Design the white roof of a small toy car. It closes the shell and guides a large push button. Floor z = 0, nose toward -y, mm.

- Below: a window ring with its top edge at z 38.3, x ±21.1, y -26.3 to 34.1, corner radius 9.3, 1.4 thick.
- Fixing points: four body posts end at z 33.6, at x ±17.4, y -16 and 13.8. Their 1.7 mm tapping screws come from below and stand 4.8 out.
- Button: x ±14.4, y -20.1 to 2.8, radius 3.7, top at z 41 and flush with the roof. Its flange must stop at z 38.3. Pressed at one end, that end's upper edge sinks 2.4, from z 40.9 at the front. The flange is cut away 22.6 wide at both ends.
- A fin with two 1.4 pegs at y 26.6 and 29.6, heat-staked at z 38.3.
- A foam pad, 18 x 16, is stuck underneath at y 15.
- Load: a 20 g figure. Yearly need: 30,000.

ABS, injection moulded, gives a white visible face and takes tapping screws. Everything inside points straight down, so two plates form the piece.

The skin is 1.2 mm, crowned to z 41. A lip 1 mm thick and 1.2 mm deep drops inside the window ring with 0.1 mm play. Four 3.6 mm posts meet the body's posts; their 1.35 mm pilots are 5.5 mm deep, so the screws never reach the bottom.

The button runs in a collar with 0.2 mm play a side and a 1.1 mm wall. The collar's underside at z 38.3 is the upward stop. When the front edge sinks 2.4 mm, less than 0.2 mm of that collar would still guide it, and it could catch underneath. So a tongue at each end, 21.4 mm wide, runs 1.1 mm further down through the gap in the flange.

Under the fin the skin thickens to a flat pad at z 38.3, where the stakes bear.

The model, in build123d:

```python
"""Roof."""

from functools import cache
from math import cos, radians, sin
from build123d import *

DRAFT = 1
PLAY = 0.1  # a side, between mouldings that only locate each other
CABIN_TOP = (21.1, -26.3, 34.1, 9.3)
GLASS, ROOF_WALL, LIP, LIP_H = 1.4, 1.2, 1, 1.2
ROOF_Z, ROOF_TOP, ROOF_EDGE, CROWN = 38.3, 41, 1.1, 8.5
PANEL = (14.4, -20.1, 2.8, 3.7)
PANEL_PLAY = 0.2
FLANGE_T = 1.1
COLLAR_WALL, TONGUE_HALF = 1.1, 10.7  # the collar runs down in a tongue at each end, which guides the button when a press at its edge tilts it
FIN_REAR = 32
FIN_PEGS = (26.6, 29.6)
PEG_D = 1.4
SHORT_SCREW = 6
PILOT_D = 1.35
BOSS_D = 3.6
ROOF_POSTS = [(side * 17.4, y) for y in (-16, 13.8) for side in (1, -1)]
POST_TOP = 33.6


def polar(origin, length, angle):
    return origin[0] + length * cos(radians(angle)), origin[1] + length * sin(radians(angle))


def level(z):
    return Plane.XY.offset(z)


def plan(outline, z=0, inset=0):
    half, front, rear, radius = outline
    with BuildSketch(level(z)) as sketch:
        with Locations((0, (front + rear) / 2)):
            RectangleRounded(2 * (half - inset), rear - front - 2 * inset, radius - inset)
    return sketch.sketch


def patch(plane, u0, u1, v0, v1, radius=0):
    """A rectangle on a plane, given by its edges."""
    with BuildSketch(plane) as sketch:
        with Locations(((u0 + u1) / 2, (v0 + v1) / 2)):
            Rectangle(abs(u1 - u0), abs(v1 - v0))
        if radius:
            fillet(sketch.vertices(), radius)
    return sketch.sketch


def discs(plane, places, d):
    with BuildSketch(plane) as sketch:
        with Locations(*places):
            Circle(d / 2)
    return sketch.sketch


def profile(plane, *steps):
    """A closed outline. A step is a corner, or a pair (through, end) for an arc."""
    with BuildSketch(plane) as sketch:
        with BuildLine():
            here = steps[0]
            for step in (*steps[1:], steps[0]):
                if isinstance(step[0], tuple):
                    ThreePointArc(here, *step)
                    here = step[1]
                elif step != here:
                    Line(here, step)
                    here = step
        make_face()
    return sketch.sketch


def cones(places, z0, z1, d0, d1):
    """Drafted bosses or core pins, d0 across at z0 and d1 at z1."""
    with BuildPart() as part:
        with Locations(*[(x, y, z0) for x, y in places]):
            Cone(d0 / 2, d1 / 2, z1 - z0, align=(Align.CENTER, Align.CENTER, Align.MIN))
    return part.part


def pilots(places, mouth, depth):
    """Drafted pilot holes for the tapping screws, with a lead-in; they run up from the mouth, or down if depth is negative."""
    r, lead = PILOT_D / 2, 0.2 if depth > 0 else -0.2
    with BuildPart() as hole:
        revolve(profile(Plane.XZ, (0, 0), (r + 0.2, 0), (r, lead), (r - 0.01 * abs(depth), depth), (0, depth)), Axis.Z)
    return [Pos(x, y, mouth) * hole.part for x, y in places]


def swept(outline, *steps):
    """The solid whose side, given as (inset, z) steps from bottom to top, runs all round an outline."""
    half, front, rear, radius = outline
    spot = lambda step: tuple(map(spot, step)) if isinstance(step[0], tuple) else (radius - step[0], step[1])
    low, high = steps[0][1], steps[-1][1][1] if isinstance(steps[-1][0], tuple) else steps[-1][1]
    side = profile(Plane.XZ, (0, low), *map(spot, steps), (0, high)).face()
    x, y0, y1 = half - radius, front + radius, rear - radius
    with BuildPart() as part:
        extrude(patch(level(low), -x, x, y0, y1), high - low)
        for turn, corner, run in ((0, (x, y1), y1 - y0), (90, (-x, y1), 2 * x), (180, (-x, y0), y1 - y0), (270, (x, y0), 2 * x)):
            place = Pos(*corner) * Rot(Z=turn)
            add([place * Solid.revolve(side, 90, Axis.Z), place * Solid.extrude(side, (0, -run, 0))])
    return part.part


@cache
def crown():
    """The roof's outer form: a round edge and a shallow curve up to the flat."""
    edge = (ROOF_EDGE - PLAY, ROOF_Z)
    shoulder = polar(edge, ROOF_EDGE, 112)
    rise = (shoulder[0] + CROWN) / 2, ROOF_TOP - (ROOF_TOP - shoulder[1]) / 4
    return swept(CABIN_TOP, (-PLAY, ROOF_Z), (polar(edge, ROOF_EDGE, 145), shoulder), (rise, (CROWN, ROOF_TOP)))


lip_out = GLASS + PLAY
with BuildPart() as room:
    add(Pos(Z=-ROOF_WALL) * crown())
    extrude(plan(CABIN_TOP, ROOF_Z - 2, lip_out + LIP), 5, mode=Mode.INTERSECT)
    extrude(plan(PANEL, ROOF_Z, -PANEL_PLAY - COLLAR_WALL), 3, mode=Mode.SUBTRACT)  # the button's collar
    extrude(patch(level(ROOF_Z), -2, 2, FIN_PEGS[0] - 2, FIN_REAR), 3, mode=Mode.SUBTRACT)  # pad for the fin's stakes
with BuildPart() as roof:
    add(crown())
    extrude(plan(CABIN_TOP, ROOF_Z, lip_out), -LIP_H)
    add(room.part, mode=Mode.SUBTRACT)
    add(cones(ROOF_POSTS, POST_TOP, ROOF_Z + 1.4, BOSS_D, BOSS_D + 0.15))
    add(pilots(ROOF_POSTS, POST_TOP, SHORT_SCREW - 0.5), mode=Mode.SUBTRACT)
    extrude(plan(PANEL, ROOF_Z - 0.5, -PANEL_PLAY), 4, mode=Mode.SUBTRACT)
    for end, way in ((PANEL[1], -1), (PANEL[2], 1)):
        inside = end + way * PANEL_PLAY
        extrude(patch(level(ROOF_Z), -TONGUE_HALF, TONGUE_HALF, inside, inside + way * COLLAR_WALL), -FLANGE_T, taper=DRAFT)
    extrude(discs(level(ROOF_Z), [(0, y) for y in FIN_PEGS], PEG_D + PLAY), 3, mode=Mode.SUBTRACT)

result = roof.part
```
